- Takes a motor's torque from a toothed belt to a pinion shaft, at 5 : 1 from a 15-tooth pulley. Peak on the shaft: 4.75 N·m.
- Datum: the lower face of the shaft's bearing, on its axis; distances run down from there.
- Belt: HTD 3M, 15 mm wide, from 5 to 20 mm.
- Shaft: 10 mm, ending at 20 mm, with a 3 × 3 × 18 key and an M4 thread in its end.
- Bearing: the inner ring is 13.8 mm across and must be clamped through this part; the outer ring must not be touched.
- A fixed plate lies between 0 and 3 mm, with a 19 mm hole round the shaft.
- Yearly need: 400.

Five times 15 gives 75 teeth, and a tip diameter of 70.9 mm. The toothed rim is 16 mm wide, half a millimetre more than the belt on each side.

A hub, 17.5 mm across, reaches up through the plate's hole with 0.75 mm to spare. Its last millimetre narrows to 14 mm, so it presses on the inner ring alone. The lower face stands 0.5 mm past the shaft's end, so a screw and washer there clamp pulley and bearings together.

The key carries 4.75 / 0.005 = 950 N, about 53 MPa on the side of the keyway, which 6061 stands. Five 19 mm holes take out about 60 g.

The blank is turned to the tooth tips. The grooves are then milled, half from each face, because a long slender cutter would bend over the full width.

The model, in CadQuery:

```python
"""Large pulley. z points up, and the bearing's lower face, from which the brief measures down, lies at z = 48."""

import math
import cadquery as cq

SMALL_D = 10
SMALL_AT = 48
BELT_PITCH = 3
BELT_W = 15
BELT_AT = 28
PITCH_LINE = 0.38
LARGE_TEETH = 75
GROOVE_DEPTH, GROOVE_R, GROOVE_FLARE, GROOVE_TIP_R = 1.28, 0.91, 8, 0.3  # HTD 3M
LARGE_R = LARGE_TEETH * BELT_PITCH / 2 / math.pi - PITCH_LINE
PULLEY_W = (BELT_AT - 0.5, BELT_AT + BELT_W + 0.5)
PULLEY_HUB_D = 17.5
PULLEY_NOSE_D = 14
KEY_W = 3
KEYWAY_DEPTH = 1.4
BORE_CHAMFER = 0.3

low, high = PULLEY_W


def toothed_rim(teeth, radius):
    """HTD 3M: round grooves that flare outward, between rounded tips."""
    centre, flare = radius - GROOVE_DEPTH + GROOVE_R, math.radians(GROOVE_FLARE)
    along, across = -GROOVE_R * math.sin(flare), GROOVE_R * math.cos(flare)
    groove = (
        cq.Workplane("XY", origin=(0, 0, low))
        .moveTo(centre + along, across)
        .threePointArc((centre - GROOVE_R, 0), (centre + along, -across))
        .polarLine(1, -GROOVE_FLARE)
        .vLineTo(across + math.sin(flare))
        .close()
        .extrude(high - low)
        .val()
    )
    grooves = cq.Workplane("XY").polarArray(0, 0, 360, teeth).eachpoint(lambda place: groove.moved(place), True)
    return (
        cq.Workplane("XY", origin=(0, 0, low))
        .circle(radius)
        .extrude(high - low)
        .cut(grooves)
        .edges("|Z")
        .filter(lambda e: math.hypot(e.Center().x, e.Center().y) > radius - 0.01)
        .fillet(GROOVE_TIP_R)
    )


PULLEY_HOLES_D, PULLEY_HOLE_COUNT, PULLEY_HOLE_D = 43, 5, 19

# The nose of its hub clamps the bearings' inner rings.
hub = cq.Workplane("XY", origin=(0, 0, low)).circle(PULLEY_HUB_D / 2).extrude(SMALL_AT - 1 - low)
nose = cq.Workplane("XY", origin=(0, 0, low)).circle(PULLEY_NOSE_D / 2).extrude(SMALL_AT - low)

pulley = (
    toothed_rim(LARGE_TEETH, LARGE_R)
    .union(hub)
    .union(nose)
    .copyWorkplane(cq.Workplane("XY", origin=(0, 0, SMALL_AT)))
    .hole(SMALL_D)
    .edges("%CIRCLE")
    .filter(lambda e: abs(e.radius() - SMALL_D / 2) < 0.01)
    .chamfer(BORE_CHAMFER)
)

pulley = (
    pulley.copyWorkplane(cq.Workplane("XY", origin=(0, 0, high)))
    .polarArray(PULLEY_HOLES_D / 2, 36, 360, PULLEY_HOLE_COUNT)
    .circle(PULLEY_HOLE_D / 2)
    .cutBlind(low - high)
)

keyway = cq.Workplane("XY", origin=(0, 0, low)).box(
    SMALL_D / 2 + KEYWAY_DEPTH, KEY_W, SMALL_AT - low, centered=(False, True, False)
)

result = pulley.cut(keyway)
```
